Sliding body of a steered knife head; 400 a year. Positions: across from the rails' midline, along from the lower end, height above the saddle.

- Spindle axis: across -6.5, height 65. Bearing stack 58 x 52.15, top at 58 along; cover 3.5 thick, with a 2.35 spigot that reaches into the bore to the stack, M4 at ±26.5, ±23.5 about the axis. The pulley's hub, 48.5 wide, starts at 58; the rest turns above 61.
- Saddle, from 13 along: M4 at ±9.5, 19/41; 3 mm dowels ±9.5, 30; M3 heads ±17/±37, 27/47.
- Lift link: head 9 x 5, neck 5, height 5, head top 56.9 along; 392 N.
- Spring 11.5, height 7, ends 49 along; 67 N.
- Top face (across, height): M5 rod (-31, 7); 4 mm rod (-37, 35.5); switch 5.5 thick, M2.5 (-15.5/-25.5, 27.5); clip M3 (-38.5, 20.5); motor bracket M3 (24.8, 6.7/22.5).
- Right side (along, height): lock pin (28.5, 65), M2.5 ±8.7 along; bracket M3 (57, 37.5/52); pointer M3 (5/20, 8).

The two bearings must share one axis, so one 58 mm bore takes both, cut from the lower end up to a 3 mm lip. The lip stops the upper bearing, and its 54 mm hole clears the pulley's hub. The cover's pocket is 3.8 mm deep for a 3.5 mm cover, so the cover presses on the bearing and never on the pocket's floor.

The body is 74 mm wide and 61 long, which leaves 8 mm of wall beside the bore and 6 above it. On the right it widens into a foot that carries the pointer.

A T-slot takes the lift link's head with 0.1 mm of play lengthwise and 0.5 around it, behind a 4 mm lip. The spring has a 12 mm blind seat. Pockets 3.5 mm deep clear the saddle's screw heads, so the body lies flat on it.

I mill it from a 6061 billet in four set-ups.

The model, in CadQuery:

```python
"""Housing. x runs across from the rails' midline, y along from the lower end, z up from the base plate's underside: the saddle's top is at z = 25.
SPRING_SEAT_Y, LINK_Y and LOCK_Y count from the base plate's lower end; HOUSING_Y is taken off them."""

import math
import cadquery as cq


class Step:
    """One diameter of a turned piece, counted from its lower end."""

    def __init__(self, d, length):
        self.d = d
        self.length = length


class Drilling:
    """A hole that starts at a point and runs one way. head: (diameter, depth) of a counterbore; sink: diameter of a countersink."""

    def __init__(self, at, way, d, depth, thread=0, thread_depth=0, head=(0, 0), sink=0, flat=False):
        self.at = at
        self.way = way
        self.d = d
        self.depth = depth
        self.thread = thread
        self.thread_depth = thread_depth
        self.head = head
        self.sink = sink
        self.flat = flat


PITCH = {2.5: 0.45, 3: 0.5, 4: 0.7, 5: 0.8, 6: 1, 8: 1.25}
CLEARANCE = {2.5: 2.9, 3: 3.4, 4: 4.5, 5: 5.5, 6: 6.6}
UP = (0, 0, 1)
DOWN = (0, 0, -1)
LEFT = (-1, 0, 0)
AFT = (0, 1, 0)
FORE = (0, -1, 0)


def rectangle(x0, x1, y0, y1, r=0):
    return [(x0, y0, r), (x1, y0, r), (x1, y1, r), (x0, y1, r)]


def tapped(at, way, size, depth, through=False, lead=True):
    pitch = PITCH[size]
    return Drilling(at, way, round(size - pitch, 2 if size < 3 else 1), depth + (0 if through else 3 * pitch), size, depth, sink=lead * (size + 0.4))


def reamed(at, way, d, depth):
    return Drilling(at, way, d, depth, sink=d + 0.6)


AXIS_X, AXIS_Z = -6.5, 90
EDGE = 0.5  # chamfer of the milled pieces
PRESS = 0.02
PLATE_T = 8
RAIL_X = (-27, 27)
RAIL_SEAT = 1
RAIL_Z = PLATE_T - RAIL_SEAT
BLOCK_H = 13
BLOCK_PITCH = 20
SPRING_Z, SPRING_SEAT_Y, SPRING_SEAT_D = 32, 130, 12
HOUSING_Y, HOUSING_L, HOUSING_W, HOUSING_TOP, HOUSING_R = 81, 61, 74, 125, 8
HOUSING_LEFT, HOUSING_RIGHT, HOUSING_END = AXIS_X - HOUSING_W / 2, AXIS_X + HOUSING_W / 2, HOUSING_Y + HOUSING_L
FOOT_X, FOOT_Z, SKIRT_Z = 41, 53, 18
FOOT_R = 6.5  # for a cutter that reaches down the whole side
ARCH_W, ARCH_Z, ARCH_R = 29, 42, 5
ARCH_L, SKIRT_L, SADDLE_T = 14, 13, 5
SADDLE_Z = RAIL_Z + BLOCK_H
SADDLE_L = HOUSING_L - SKIRT_L
SADDLE_SCREW_X = 9.5
SADDLE_SCREW_Y = (6, 28)
SADDLE_DOWEL_Y = 17
BLOCK_HEAD_ROOM = (6.2, 3.5)  # the ball blocks' screws clamp the saddle's whole thickness, and their heads stand in pockets of the housing
MAIN_BEARING = (45, 58, 7)
LIP_D, LIP_T = 54, 3
COVER_T = 3.5
COVER_PLAY = 0.1
COVER_DEPTH = COVER_T + 0.3  # the cover stays off the floor of its pocket, so that it always nips the outer rings
COVER_SCREWS = [(i * 26.5, k * 23.5) for i, k in ((1, 1), (-1, 1), (-1, -1), (1, -1))]
CORNER_X, CORNER_Z = 32, 28.5
HOUSING_OUTLINE = [(HOUSING_LEFT, SKIRT_Z), (FOOT_X, SKIRT_Z), (FOOT_X, FOOT_Z), (HOUSING_RIGHT, FOOT_Z, FOOT_R),
                   (HOUSING_RIGHT, HOUSING_TOP, HOUSING_R), (HOUSING_LEFT, HOUSING_TOP, HOUSING_R)]
ARCH_OUTLINE = [(-ARCH_W / 2, 0), (ARCH_W / 2, 0), (ARCH_W / 2, ARCH_Z, ARCH_R), (-ARCH_W / 2, ARCH_Z, ARCH_R)]


def cover_outline(grow=0):
    """A square with bulged sides, about the tool axis."""
    side, top, x, z = 36 + grow, 32.5 + grow, 30.5 + grow, 28 + grow
    return [(side, 0, 15), (x, z, 5), (0, top, 30), (-x, z, 5), (-side, 0, 15), (-x, -z, 5), (0, -top, 30), (x, -z, 5)]


SWITCH_H = 5.5
SWITCH_EYE = 4
SWITCH_SCREWS = (13, 23)
HOME_Z, HOME_SLOT_W, HOME_SLOT_END = 52.5, 8.4, 1.5
CLIP_SCREW = 7
HOME_CLIP_X = -38.5
LIFT_Z = 30
LINK_LIP, LINK_FLOAT, LINK_PLAY = 4, 0.5, 0.1
LINK_HEAD, LINK_NECK = Step(9, 5), Step(5, LINK_LIP + 1)
LINK_Y = HOUSING_END - LINK_LIP - LINK_PLAY - LINK_HEAD.length
DEPTH_X = -31
DEPTH_Z = 32
DEPTH_THREAD = 5
DEPTH_ROD_IN = 11
LOCK_Y = 109.5
MOTOR_LEGS = [(28.4, 35), (43.7, 51.3)]
MOTOR_SCREWS = [(24.8, sum(leg) / 2) for leg in MOTOR_LEGS]
LOCK_SCREW = 8.7
LOCK_POCKET = (7, 5)
STAY_X, STAY_Z, STAY_IN = -37, 60.5, 12
STAY_ROD = Step(4, 95)  # for the motor head of an electric cartridge
BRACKET_T = 8
BRACKET_SCREW_Z = (62.5, 77)
LASER_SCREW_Y = (5, 20)
LASER_SCREW_Z = 33
SADDLE_BLOCK_HOLES = [Drilling((x + i * BLOCK_PITCH / 2, (SADDLE_L + k * BLOCK_PITCH) / 2, SADDLE_T), DOWN, CLEARANCE[3], SADDLE_T)
                      for x in RAIL_X for i in (-1, 1) for k in (-1, 1)]
SADDLE_SCREW_HOLES = [Drilling((k * SADDLE_SCREW_X, y, SADDLE_T), DOWN, CLEARANCE[4], SADDLE_T) for y in SADDLE_SCREW_Y for k in (-1, 1)]
SADDLE_DOWEL_HOLES = [reamed((k * SADDLE_SCREW_X, SADDLE_DOWEL_Y, SADDLE_T), DOWN, 3.02, SADDLE_T) for k in (-1, 1)]
HOUSING_FACE_HOLES = [*(tapped((AXIS_X + x, COVER_DEPTH, AXIS_Z + z), AFT, 4, 10) for x, z in COVER_SCREWS),
                      *(tapped((AXIS_X + i * CORNER_X, 0, AXIS_Z + k * CORNER_Z), AFT, 3, 8) for i in (-1, 1) for k in (-1, 1)),
                      Drilling((0, ARCH_L, SPRING_Z), AFT, SPRING_SEAT_D, SPRING_SEAT_Y - HOUSING_Y - ARCH_L, sink=13, flat=True)]
HOUSING_TOP_HOLES = [tapped((DEPTH_X, HOUSING_L, DEPTH_Z), FORE, DEPTH_THREAD, DEPTH_ROD_IN), reamed((STAY_X, HOUSING_L, STAY_Z), FORE, STAY_ROD.d - 0.03, STAY_IN + 1),
                     *(tapped((AXIS_X + SWITCH_EYE - x, HOUSING_L - SWITCH_H, HOME_Z), FORE, 2.5, 5.5) for x in SWITCH_SCREWS),
                     tapped((HOME_CLIP_X, HOUSING_L - SWITCH_H, HOME_Z - CLIP_SCREW), FORE, 3, 5.5), *(tapped((x, HOUSING_L, z), FORE, 3, 8.5) for x, z in MOTOR_SCREWS)]
HOUSING_BACK_HOLES = [*(tapped((h.at[0], h.at[1] + SKIRT_L, SADDLE_Z + SADDLE_T), UP, 4, 8.5) for h in SADDLE_SCREW_HOLES),
                      *(reamed((h.at[0], h.at[1] + SKIRT_L, SADDLE_Z + SADDLE_T), UP, 3 - PRESS, 7) for h in SADDLE_DOWEL_HOLES)]
HOUSING_HEAD_POCKETS = [Drilling((h.at[0], h.at[1] + SKIRT_L, SADDLE_Z + SADDLE_T), UP, *BLOCK_HEAD_ROOM, flat=True) for h in SADDLE_BLOCK_HOLES]
HOUSING_SIDE_HOLES = [Drilling((HOUSING_RIGHT, LOCK_Y - HOUSING_Y, AXIS_Z), LEFT, 4.1, 9, head=LOCK_POCKET),
                      *(tapped((HOUSING_RIGHT, LOCK_Y - HOUSING_Y + k * LOCK_SCREW, AXIS_Z), LEFT, 2.5, 8.5, True) for k in (-1, 1)),
                      *(tapped((HOUSING_RIGHT, HOUSING_L - BRACKET_T / 2, z), LEFT, 3, 7) for z in BRACKET_SCREW_Z),
                      *(tapped((FOOT_X, y, LASER_SCREW_Z), LEFT, 3, 9.5) for y in LASER_SCREW_Y)]


def outline(points):
    """A sketch through points (x, y) or (x, y, corner radius)."""
    corners = [p[:2] for p in points]
    sketch = cq.Sketch().polygon([*corners, corners[0]])
    for x, y, r in (p for p in points if len(p) > 2 and p[2]):
        sketch = sketch.reset().vertices(cq.selectors.NearestToPointSelector((x, y, 0))).fillet(r)
    return sketch.reset()


def drill(body, *holes):
    """Cuts holes with their counterbores, countersinks, threads and drill points."""
    for h in holes:
        steps = [(d / 2, deep) for d, deep in (h.head, (h.thread, h.thread_depth)) if d]
        steps += [(h.d / 2, h.depth)] * (not steps or steps[-1][1] < h.depth)
        wall = [(r, z) for (r, deep), start in zip(steps, [0] + [s[1] for s in steps]) for z in (start, deep)]
        if h.sink:
            wall[:1] = [(h.sink / 2, 0), (wall[0][0], h.sink / 2 - wall[0][0])]
        way = cq.Vector(*h.way)
        side = cq.Vector(h.way[1], h.way[2], h.way[0])  # square to the hole, which runs along x, y or z
        section = cq.Plane(cq.Vector(*h.at), side, side.cross(way))
        tool = (
            cq.Workplane(section)
            .polyline([(0, 0), *wall, (0, h.depth + (0 if h.flat else 0.3 * h.d))])
            .close()
            .revolve(360, (0, 0, 0), (0, 1, 0))
        )
        body = body.cut(tool)
    return body


def slot_between(a, b, width, height):
    """A round-ended slot between two points of the base plane, cut up to a height."""
    angle = math.degrees(math.atan2(b[1] - a[1], b[0] - a[0]))
    return (
        cq.Workplane("XY")
        .center((a[0] + b[0]) / 2, (a[1] + b[1]) / 2)
        .slot2D(math.dist(a, b) + width, width, angle)
        .extrude(height)
    )


MAIN_SEAT = Drilling((AXIS_X, COVER_DEPTH, AXIS_Z), AFT, LIP_D, HOUSING_L - COVER_DEPTH, head=(MAIN_BEARING[1], HOUSING_L - COVER_DEPTH - LIP_T), sink=MAIN_BEARING[1] + 1, flat=True)
COVER_POCKET = [(AXIS_X + x, AXIS_Z + z, r) for x, z, r in cover_outline(COVER_PLAY)]
HOME_SLOT = rectangle(HOUSING_LEFT - 10, HOME_SLOT_END, HOME_Z - HOME_SLOT_W / 2, HOME_Z + HOME_SLOT_W / 2, 3.2)
CLIP_POCKET = rectangle(HOUSING_LEFT - 10, HOME_CLIP_X + 5, HOME_Z - CLIP_SCREW - 5, HOME_Z + HOME_SLOT_W / 2, 3.2)
HEAD_SLOT_Y, HEAD_SLOT_W = LINK_Y - HOUSING_Y + (LINK_HEAD.length + LINK_PLAY) / 2, LINK_HEAD.length + LINK_PLAY
T_SLOT = [((-LINK_HEAD.d / 2 - LINK_FLOAT, HEAD_SLOT_Y), (LINK_HEAD.d / 2 + LINK_FLOAT, HEAD_SLOT_Y), HEAD_SLOT_W, LIFT_Z + LINK_HEAD.d / 2 + LINK_FLOAT),
          ((0, HEAD_SLOT_Y + 0.6), (0, HOUSING_L + 2), LINK_NECK.d + 2 * LINK_FLOAT, LIFT_Z + LINK_NECK.d / 2 + LINK_FLOAT)]  # ends, width and roof of its two cuts

housing = (
    cq.Workplane("XZ")
    .placeSketch(outline(HOUSING_OUTLINE))
    .extrude(-HOUSING_L)
    .faces("|Y")
    .edges()
    .chamfer(EDGE)
)
housing = housing.cut(cq.Workplane("XY").placeSketch(outline(rectangle(HOUSING_LEFT, FOOT_X, SKIRT_L, HOUSING_L))).extrude(SADDLE_Z + SADDLE_T))
housing = housing.cut(cq.Workplane("XZ").placeSketch(outline(ARCH_OUTLINE)).extrude(-ARCH_L))
housing = housing.cut(cq.Workplane("XZ").placeSketch(outline(COVER_POCKET)).extrude(-COVER_DEPTH))
for pocket in (HOME_SLOT, CLIP_POCKET):
    housing = housing.cut(cq.Workplane("XZ", origin=(0, HOUSING_L, 0)).placeSketch(outline(pocket)).extrude(SWITCH_H))
for a, b, width, roof in T_SLOT:
    housing = housing.cut(slot_between(a, b, width, roof))
housing = drill(housing, MAIN_SEAT, *HOUSING_FACE_HOLES, *HOUSING_TOP_HOLES, *HOUSING_BACK_HOLES, *HOUSING_HEAD_POCKETS, *HOUSING_SIDE_HOLES)

result = housing
```
